Ten air valves and a distributor block, 3 kg in all, are mounted on this panel at the bench; then it goes into a folded sheet cabinet and lies flat on its back wall. Datum: the middle of that wall, x right, y up, in mm.

Each of the eleven has two feet, 4 thick, for M4 screws, left and right of its centre. Centres, with the distance between the feet: (-108,84) and (-24,84), 64; (44,84), 38; (104,62), 52; (-100,0), 64; (-112,-76), 84; (-28,-56), 54; (46,-56) and (46,-114), 48; (122,-46), 58; (78,-8), 150.

Four M8 screws at (±148,-132) and (±90,135) hold panel and cabinet to the machine. Tubes leave through a grommet for a 40 mm hole at (110,-95). Nuts in the side walls leave 330 mm to pass; the height inside is 319 mm. 120 a year.

With the panel flat against the cabinet there is no room for nuts behind it, so the 22 valve screws need threads in the panel itself. M4 × 8 screws through 4 mm feet reach 4 mm in. A 5 mm plate holds that and keeps their tips off the sheet.

The width of 324 mm passes the side nuts with 3 mm to spare on each side, so the panel goes in fully fitted. The height of 292 mm leaves 11 mm above the upper M8 screws and 14 mm below the lower ones.

It is laser-cut from S235, tapped and zinc-plated. Since all holes come from one cutting program, moving a valve costs nothing in tools. The M8 holes are 9 mm, and the corners are rounded to 8 mm.

The part in FreeCAD (millimetres):

```python
"""Valve panel."""

import FreeCAD as App
import Part
from FreeCAD import Vector

CLEAR = {4: 4.5, 5: 5.5, 6: 6.6, 8: 9, 10: 11, 12: 13.5, 16: 17.5}
TUBE_WAY_D = 40
CABINET_WAY = (-88, 198)
CABINET_AT = (-198, 293)
CABINET_SCREWS = [(-148, -132), (148, -132), (-90, 135), (90, 135)]
CABINET_HOLE = (CABINET_WAY[0] - CABINET_AT[0], CABINET_WAY[1] - CABINET_AT[1])
COUPLING_X = -28
PANEL = dict(w=324, h=292, t=5)
REGULATOR = dict(w=50)
LOAD_VALVE = dict(w=24)
BRAKE_VALVE = dict(w=38)
SHUTTLE = dict(w=50)
RELAY = dict(w=70)
BLOCKING_VALVE = dict(w=40)
CHARGE_VALVE = dict(w=34)
SENSING_VALVE = dict(w=34)
TIMER = dict(w=44)
DISTRIBUTOR = dict(w=136)
VALVES = {"empty": (REGULATOR, -108, 84), "loaded": (REGULATOR, -24, 84), "load": (LOAD_VALVE, 44, 84), "brake": (BRAKE_VALVE, 104, 62), "shuttle": (SHUTTLE, -100, 0),
          "relay": (RELAY, -112, -76), "blocking": (BLOCKING_VALVE, COUPLING_X, -56), "charge": (CHARGE_VALVE, 46, -56), "sensing": (SENSING_VALVE, 46, -114),
          "timer": (TIMER, 122, -46), "distributor": (DISTRIBUTOR, 78, -8)}
VALVE_FOOT = dict(w=14, screw=4)


def holes(shape, points, d):
    """Holes along z, right through."""
    return shape.cut([Part.makeCylinder(d / 2, 600, Vector(x, y, -300)) for x, y in points])


def valve_feet(s, x=0, y=0):
    return [(x + side * (s["w"] + VALVE_FOOT["w"]) / 2, y) for side in (-1, 1)]


PANEL_TAPS = [foot for valve in VALVES.values() for foot in valve_feet(*valve)]

panel = Part.makeBox(PANEL["w"], PANEL["h"], PANEL["t"], Vector(-PANEL["w"] / 2, -PANEL["h"] / 2, 0))
corners = [e for e in panel.Edges if abs(e.CenterOfMass.z - PANEL["t"] / 2) < 0.001]
panel = panel.makeFillet(8, corners)
panel = holes(panel, [CABINET_HOLE], TUBE_WAY_D)
panel = holes(panel, CABINET_SCREWS, CLEAR[8])
panel = holes(panel, PANEL_TAPS, VALVE_FOOT["screw"])

result = panel
Part.show(result)
```
